This sleeve closes the magnetic circuit outside a 19.8 mm ring magnet, on a piston that slides 16 mm in a 25 mm bore; 1,000 a year. Taking its rear end as datum, a 19.92 mm pilot enters 4 mm and the magnet follows to 33.5 mm. At the forward end of the stroke a buffer ring of 22.8 mm bore, which must take up to 390 N from the sleeve, lies at 18 mm, and a steel pole begins at 20 mm with a 22.6 mm bore that narrows to 21.5 mm at 34.9 mm: flux must cross there, and must stop crossing when the piston is back. An acetal guide band, 15 mm wide with a 23 mm bore, has to be carried too.

It is turned from 11SMnPb30, with nose, guide groove and bore in one chucking, since their run-out eats into the gap to the pole. Nickel plating follows.

The 20 mm bore leaves 0.1 mm for glue round the magnet. The nose is 21.8 mm across and 16 mm long. Forward, it overlaps the pole by 14 mm with 0.4 mm a side and stops 0.9 mm short of the narrower part. After the 16 mm return it stands 2 mm outside the pole, which breaks the circuit.

The rear 18 mm is 24.2 mm across, so the steel stays 0.4 mm off the bore. Its step is the shoulder that lands on the buffer, between 22.8 and 24.2 mm.

The band's groove is 15.2 mm wide with a 23 mm root, between lands of 1.4 mm. The thinnest wall is the nose, at 0.9 mm.

The part in FreeCAD (millimetres):

```python
"""Cover yoke."""

import FreeCAD as App
import Part
from FreeCAD import Vector

LEAD_IN = 0.3
END_PLAY = 0.2  # for what is trapped between two shoulders
BORE = 25
YOKE_LENGTH = 34
COVER_D, COVER_BORE, NOSE_D, NOSE_LENGTH = 24.2, 20, 21.8, 16
GUIDE_ROOT_D = 23
GUIDE_WIDTH = 15
GUIDE_GROOVE_WIDTH = GUIDE_WIDTH + END_PLAY
GUIDE_LAND = (YOKE_LENGTH - NOSE_LENGTH - GUIDE_GROOVE_WIDTH) / 2


def ring(outside, inside, height):
    plain = Part.makeCylinder(outside / 2, height)
    return plain.cut(Part.makeCylinder(inside / 2, height))


def rim(shape, radius, z):
    return [
        e
        for e in shape.Edges
        if isinstance(e.Curve, Part.Circle)
        and abs(e.Curve.Radius - radius) < 1e-4
        and abs(e.Curve.Center.z - z) < 1e-4
    ]


cover = Part.makeCylinder(COVER_D / 2, YOKE_LENGTH - NOSE_LENGTH)
cover = cover.fuse(Part.makeCylinder(NOSE_D / 2, YOKE_LENGTH)).removeSplitter()
cover = cover.cut(Part.makeCylinder(COVER_BORE / 2, YOKE_LENGTH))
rims = rim(cover, COVER_BORE / 2, 0) + rim(cover, NOSE_D / 2, YOKE_LENGTH)
cover = cover.makeChamfer(LEAD_IN, rims)
groove = ring(BORE, GUIDE_ROOT_D, GUIDE_GROOVE_WIDTH)
cover = cover.cut(groove.translated(Vector(0, 0, GUIDE_LAND)))

result = cover
Part.show(result)
```
